- The half of a toy robot's left forearm that faces the body. With the outer half it forms the elbow and holds the hand.
- Datum: the elbow axis where it crosses the seam between the halves.
- Elbow: the upper arm's tongue, 12 mm thick and 12.3 in radius, is centred on the seam. The forearm turns 0 to 80° about it. Behind the axis the tongue has a square heel, 11.8 mm long and 12.9 deep, which must stop the forearm at 0°. A rubber ring on the outer side pushes the tongue inward, and this half must take that push.
- The outer half offers two 5.4 mm posts with 2.1 mm holes in their ends. One, on the axis, ends 6.85 mm inboard of the seam. The other, 7 behind and 45 below, ends at the seam.
- Hand: its 14 mm square neck leaves the forearm at 66 below. Above the end wall sits a flange 18 mm wide and 13 deep.
- 70 N pull on the hand, shared by both halves.
- The thigh comes within 20 mm of the seam from 60 mm below.
- 100,000 a year; visible, indoor.

This half has three jobs: bearing for the elbow, trap for the hand, and visible skin. One ABS moulding with 2 mm walls does all three, drawn straight inboard from the seam.

At the elbow, a screw well ends 6.05 mm from the seam, 0.05 mm off the tongue. The tongue leans on it while the ring squeezes from the far side, which gives the joint its friction. The slot is 0.5 mm wider than the tongue on each side and its floor lies 0.7 mm below the tongue's round, so only the well's end rubs as the arm bends. Behind the axis the floor lies less than 0.2 mm below the heel, and meets it when the arm is straight: that is the elbow's stop. A second well clamps the halves lower down. Both open inboard, where the body hides the screw heads.

The end wall has a half opening for the hand's neck, with 0.15 mm of play inboard. On each side the play is 0.25 mm at the inboard end, where the neck has tapered to 13.7, and 0.5 at the seam, toward which the opening widens. The flange cannot pass it, so this half takes 35 N of the pull without glue. The shell narrows from 22 mm deep at the top to 15 at the wrist, and so clears the thigh. Raised panels and bands are moulded on.

The part in CadQuery (millimetres):

```python
"""Left forearm inner."""

import math
import cadquery as cq

WALL = 2
DRAFT = math.tan(math.radians(1))
PIN_DRAFT = math.tan(math.radians(0.6))  # bosses and wells
SHUT_OFF = math.tan(math.radians(3.2))  # the sides of notches, beside which the halves of a mould shut on each other
BEVEL = 0.7  # the slope of a raised panel's edge
CLEAR_D = 2.9
BOSS_D, WELL_D, WELL_WALL, WELL_FLOOR, SPIGOT = 5.4, 5.8, 1.2, 1.8, 0.8
FRONT = -1
BACK = 1
TONGUE_R, TONGUE_W = 12.3, 12
FOREARM = [(-66, -16, 16, -15, 19, 3), (-52, -19, 19, -18, 23, 3), (-36, -20.5, 21, -21, 26, 3), (-10, -20.5, 21.5, -22, 26, 3)]
CHEEK_R, CHEEK_X = 12, 16
FOREARM_PANEL = [(-15, -30), (13, -30), (11, -44), (5, -53), (-9, -53), (-14, -42)]
FOREARM_FRONT = [(0, -31), (13, -31.5), (12.5, -44), (8, -56), (0, -56.5)]  # corners (distance from the seam, z)
FOREARM_BAND, FOREARM_RIBS = [(0, -24), (9, -24.4), (9, -28.6), (0, -29)], [[(0, z), (10, z - 0.3), (10, z - 2.5), (0, z - 2.8)] for z in (-28, -33, -38)]
WRIST_Z = -66
FOREARM_SCREWS = [(0, 0, -6.85), (7, -45, 0)]  # the first is the elbow's pivot


def spot(axis, level, u, v):
    """A point at that level on an axis; (u, v) is (y, z) across X and (x, z) across Y."""
    return cq.Vector(level, u, v) if axis == "X" else cq.Vector(u, level, v)


def post(at, tip, root, d, draft=PIN_DRAFT):
    """A drafted boss along X that has diameter d at its tip."""
    length = abs(root - tip)
    return cq.Solid.makeCone(d / 2, d / 2 + draft * length, length, cq.Vector(tip, *at), cq.Vector(root - tip, 0, 0))


def rib(y, z, tip, root, draft=PIN_DRAFT):
    """A drafted block, or pocket, along X that measures y by z at its tip."""
    length = abs(root - tip)
    plane = cq.Plane((root, sum(y) / 2, sum(z) / 2), (0, 1, 0), (tip - root, 0, 0))
    return (
        cq.Workplane(plane)
        .rect(y[1] - y[0] + 2 * draft * length, z[1] - z[0] + 2 * draft * length)
        .extrude(length, taper=math.degrees(math.atan(draft)))
    )


def section(z, y0, y1, x0, power, seam, slope, tilt):
    """The inner half of the outline across Z at z: y0 to y1 wide at the seam. power: 2 an ellipse, 4 nearly square. It leans in from the seam by slope and along Z by tilt: the draft."""
    y, half, high = (y0 + y1) / 2, (y1 - y0) / 2, x0 - seam
    lean = min(slope * abs(high), 0.6 * half)
    fine = []
    for k in range(201):
        t = k * math.pi / 200
        r = abs(math.sin(t)) ** (2 / power) if 0 < k < 200 else 0
        across = math.copysign(abs(math.cos(t)) ** (2 / power), math.cos(t))
        fine.append((seam + high * r, y - (half - lean * r) * across, z + tilt * abs(high) * r))
    run = [0]
    for p, q in zip(fine, fine[1:]):
        run.append(run[-1] + math.dist(p, q))
    points = [fine[0]]
    for k in range(1, 12):
        s = run[-1] * k / 12
        i = sum(length <= s for length in run) - 1
        points.append(tuple(p + (q - p) * (s - run[i]) / (run[i + 1] - run[i]) for p, q in zip(fine[i], fine[i + 1])))
    points.append(fine[-1])
    ways = [cq.Vector(way * high, lean, way * tilt * abs(high)).normalized() * (run[-1] / 12) for way in (1, -1)]
    curve = cq.Edge.makeSpline([cq.Vector(*p) for p in points], tangents=ways, parameters=list(range(13)), scale=False)
    return cq.Wire.assembleEdges([curve, cq.Edge.makeLine(cq.Vector(seam, y1, z), cq.Vector(seam, y0, z))])


def rounded(row, depth, how):
    """Rows that close an end over depth: as a "dome", or "flat" with an edge of that radius."""
    z, y0, y1, x0, x1, n = row
    y, out = (y0 + y1) / 2, []
    for f in (0.12, 0.2, 0.3, 0.4, 0.5, 0.6, 0.7, 0.8, 0.87, 0.93, 0.97, 0.99, 1):
        k, edge = (f, 0) if how == "dome" else (1, abs(depth) * (1 - f))
        out.append((z + depth * (1 - math.sqrt(1 - f * f)), y + (y0 - y) * k + edge, y + (y1 - y) * k - edge, x0 * k + edge, x1 * k - edge, n))
    return out


def even(rows, count=20):
    """Rows at even steps, on curves that pass through the given ones and never overshoot them."""
    steps = [math.hypot(b[0] - a[0], max(abs(v - u) for u, v in zip(a[1:5], b[1:5]))) for a, b in zip(rows, rows[1:])]
    rates = [[(v - u) / h for u, v in zip(a, b)] for a, b, h in zip(rows, rows[1:], steps)]
    slopes = [rates[0], *([2 * p * q / (p + q) if p * q > 0 else 0 for p, q in zip(a, b)] for a, b in zip(rates, rates[1:])), rates[-1]]
    out = []
    for i in range(count):
        s, k = i * sum(steps) / (count - 1), 0
        while k < len(steps) - 1 and s > steps[k]:
            s, k = s - steps[k], k + 1
        t, h = s / steps[k], steps[k]
        out.append([(1 + 2 * t) * (1 - t) ** 2 * a + t * (1 - t) ** 2 * h * p + t * t * (3 - 2 * t) * b + t * t * (t - 1) * h * q for a, b, p, q in zip(rows[k], rows[k + 1], slopes[k], slopes[k + 1])])
    return out


def slope_at(rows, k, i):
    a, b = rows[max(k - 1, 0)], rows[min(k + 1, len(rows) - 1)]
    return (b[i] - a[i]) / (b[0] - a[0])


def forearm_body(grow=0):
    """The inner half of the upright lofted body, grown by grow. A room (grow < 0) runs past the seam."""
    rows = [
        (r[0], *(r[i] - grow * math.hypot(1, slope_at(FOREARM, k, i)) * (1 if i % 2 else -1) for i in range(1, 5)), r[5])
        for k, r in enumerate(FOREARM)
    ]
    start = rounded((rows[0][0] - grow, *rows[0][1:]), max(3 + grow, 1), "flat")
    end = rounded((rows[-1][0] + grow, *rows[-1][1:]), -max(14 + grow, 1), "dome")
    rows = even(start + rows[1:-1] + end[::-1])
    seam = 0.5 if grow < 0 else 0
    wires = []
    for k, (z, y0, y1, x0, x1, n) in enumerate(rows):
        steep = min(math.hypot(1, max(abs(slope_at(rows, k, 1)), abs(slope_at(rows, k, 2)))), 4)
        wires.append(section(z, y0, y1, x0, n, seam, 2 * DRAFT * steep, DRAFT * (1 - 2 * k / (len(rows) - 1))))
    return cq.Solid.makeLoft(wires)


def stud(grow=0):
    """The elbow's cheek: a round, tapered swelling along X, grown by grow."""
    slope = 0.8 / CHEEK_X
    wider, start, end = grow * math.hypot(1, slope), 0.5 if grow < 0 else 0, -CHEEK_X - grow
    return cq.Workplane(
        obj=cq.Solid.makeCone(CHEEK_R + wider, CHEEK_R - 0.8 + wider - grow * slope, start - end, cq.Vector(start, 0, 0), cq.Vector(-1, 0, 0))
    )


def strap(grow=0):
    """The faceted armour beside the elbow, grown by grow."""
    depth = CHEEK_X - 1
    slope = 1 / depth
    s = grow * (math.hypot(1, slope) - slope)
    return rib((-10 - s, 10 + s), (-23 - s, -1 + s), -depth - grow, 1.5 if grow < 0 else 0, slope)


def inward(outline, seam=None):
    """For each corner, the move that draws its two sides in by 1. A side that lies on the seam stays."""
    sides = list(zip(outline, outline[1:] + outline[:1]))
    turn = math.copysign(1, sum(p[0] * q[1] - p[1] * q[0] for p, q in sides))
    normals = [(turn * (p[1] - q[1]) / math.dist(p, q), turn * (q[0] - p[0]) / math.dist(p, q), not p[0] == q[0] == seam) for p, q in sides]
    moves = []
    for (a, b, s), (c, d, t) in zip(normals[-1:] + normals, normals):
        u, v = ((s * d - t * b) / (a * d - b * c), (t * a - s * c) / (a * d - b * c)) if abs(a * d - b * c) > 1e-6 else (a * s, b * s)
        moves.append(tuple(k / max(math.hypot(u, v) / 2, 1) for k in (u, v)))
    return moves


def bevelled(axis, outline, a, b, skin, seam=None):
    """An outline drawn along an axis from a to b, whose sides lean in where they come through the skin."""
    way, sides = math.copysign(1, b - a), list(zip(outline, outline[1:] + outline[:1]))
    width = abs(sum(p[0] * q[1] - p[1] * q[0] for p, q in sides)) / sum(math.dist(*side) for side in sides)
    lean = BEVEL * min(1, width / 2.2, min(math.dist(*side) for side in sides) / 2)
    centre = [sum(k) / len(k) for k in zip(*outline)]

    def corner(p, move):
        u, v = (c + 0.05 * m + 0.01 * (o - c) for c, m, o in zip(p, move, centre))
        inside = cq.Edge.makeLine(spot(axis, a, u, v), spot(axis, b, u, v)).intersect(skin)
        return p, move, max([way * a + 3.5, *(way * q.toTuple()["XY".index(axis)] for q in inside.Vertices())])

    def follow(p, q, splits=2):
        """More corners where the skin bulges between two."""
        if not splits or math.dist(p[0], q[0]) < 5:
            return [p]
        middle = corner(*([(i + j) / 2 for i, j in zip(p[k], q[k])] for k in (0, 1)))
        return follow(p, middle, splits - 1) + follow(middle, q, splits - 1) if abs(middle[2] - (p[2] + q[2]) / 2) > 0.5 else [p]

    def at(rise, level=None):
        return [spot(axis, way * (top + rise) if level is None else level, *(c + lean * (rise + 0.5) * m for c, m in zip(p, move))) for p, move, top in ring]

    ring = [corner(p, move) for p, move in zip(outline, inward(outline, seam))]
    ring = [c for p, q in zip(ring, ring[1:] + ring[:1]) for c in follow(p, q)]
    rings = [at(-2.4, a), at(-2.4), at(0.8), at(0.8, b)]
    faces = [rings[0], rings[-1]]
    for low, high in zip(rings, rings[1:]):
        for p, q, r, s in zip(low, low[1:] + low[:1], high[1:] + high[:1], high):
            flat = abs((q - p).cross(s - p).normalized().dot(r - p)) < 1e-8
            faces += [[p, q, r, s]] if flat else [[p, q, r], [p, r, s]]
    shell = cq.Shell.makeShell([cq.Face.makeFromWires(cq.Wire.makePolygon(face, close=True)) for face in faces])
    return cq.Solid.makeSolid(shell)


def well(y, z, level):
    """The well for the head, the clear hole, and the recess in which the other half's boss locates."""
    profile = [(0, -SPIGOT), (BOSS_D / 2 + 0.3, -SPIGOT), (BOSS_D / 2 + 0.1, 0), (CLEAR_D / 2, 0), (CLEAR_D / 2, WELL_FLOOR), (WELL_D / 2, WELL_FLOOR), (WELL_D / 2 + 70 * PIN_DRAFT, WELL_FLOOR + 70), (0, WELL_FLOOR + 70)]
    return (
        cq.Workplane("XY", origin=(0, y, z))
        .polyline([(level - h, r) for r, h in profile])
        .close()
        .revolve(360, (0, 0, 0), (1, 0, 0))
    )


forearm = cq.Workplane(obj=forearm_body()).union(stud()).union(strap())

# Raised panels with bevelled edges, as far as a grown body reaches
skin = forearm_body(0.9)
raised = [bevelled("X", FOREARM_PANEL, -5, -40, skin)]
for way, outlines in ((FRONT, [FOREARM_BAND, FOREARM_FRONT]), (BACK, FOREARM_RIBS)):
    for outline in outlines:
        raised.append(bevelled("Y", [(-dx, z) for dx, z in outline], way * 5, way * 40, skin, 0))
for panel in raised:
    forearm = forearm.union(cq.Workplane(obj=skin).intersect(panel))

well_bosses = [post((y, z), level + SPIGOT, level - 70, WELL_D + 2 * WELL_WALL) for y, z, level in FOREARM_SCREWS]

# The slot for the elbow's tongue, and the wrist's opening
elbow = rib((-30, 30), (-TONGUE_R - 0.7, 20), -(TONGUE_W / 2 + 0.5), 1, SHUT_OFF)
wrist = rib((-7.1, 7.1), (WRIST_Z - 2, WRIST_Z + 4), -7.15, 1, SHUT_OFF)
for notch in (elbow, wrist):
    for boss in well_bosses:
        notch = notch.cut(boss)
    forearm = forearm.cut(notch)

# Hollows the half shell, leaving the bosses and ribs inside it
room = (
    cq.Workplane(obj=forearm_body(-WALL))
    .union(stud(-WALL).faces("<X").edges().fillet(WALL / 2))
    .union(strap(-WALL).edges().fillet(WALL / 2))
)
for boss in well_bosses:
    room = room.cut(boss)
room = room.cut(rib((-25, 25), (-TONGUE_R - 2.3, -TONGUE_R + 2), 0, -30))  # the floor of the elbow's slot
forearm = forearm.cut(room)

# The lower boss reaches over the seam
y, z, level = FOREARM_SCREWS[1]
forearm = forearm.union(cq.Workplane(obj=post((y, z), level + SPIGOT, -0.4, WELL_D + 2 * WELL_WALL)))

for screw in FOREARM_SCREWS:
    forearm = forearm.cut(well(*screw))

result = forearm
```
